The F loop of a trombone is tuned by a U-shaped slide. This part is the fixed tube that receives one leg of it, and it also carries the loop's braces.

Distances run rearward from the joint with the branch tube.
- At 0 it meets the branch, 16 mm outside and 14.3 mm bore, end to end under a common ferrule.
- The sliding leg is 14.96 mm in diameter. Its tip stands at 54.5 mm when home and pulls out 80 mm. At least 30 mm must stay engaged.
- Two brace feet, each 22 mm long, are soldered on at 81.5 and 154.5 mm, and a stay's foot, 16 mm long, at 112.5 mm.
- A ring 1.8 mm long is soldered round the open mouth.
- The leg is held and sealed by stiff grease only.
- Moist breath inside. One per instrument, 1,500 a year.

Grease has to hold and seal the leg, so the fit decides the bore: 15.0 mm leaves 0.04 mm on the diameter. Drawn nickel silver tube, cut to length and sized inside, gives that fit over the full length, and it runs well against a brass leg.

The outside is 16 mm, equal to the branch, so the ferrule over the joint has one plain bore. That leaves a 0.5 mm wall.

The second brace foot ends at 165.5 mm. With 0.2 mm of room and the 1.8 mm ring, the mouth comes at 167.5 mm. The leg is then 113 mm deep when home and 33 mm at full pull, a little over two diameters. The section is constant, so there is nothing to machine but the ends.

The model, in CadQuery:

```python
"""Upper F sleeve.

z runs forward from the open mouth, at 0, to the joint with the branch, at 167.5.
The two X values are the places of these ends, counted forward from the axis of the instrument's valve.
"""

import cadquery as cq

F_LEG, F_SLEEVE = 15, 16
F_MOUTH_X = -216
F_HIGH_X = -48.5


def tube(d, bore, length):
    return cq.Workplane("XY").circle(d / 2).circle(bore / 2).extrude(length)


UPPER_F_SLEEVE = (F_SLEEVE, F_LEG, F_HIGH_X - F_MOUTH_X)

result = tube(*UPPER_F_SLEEVE)
```
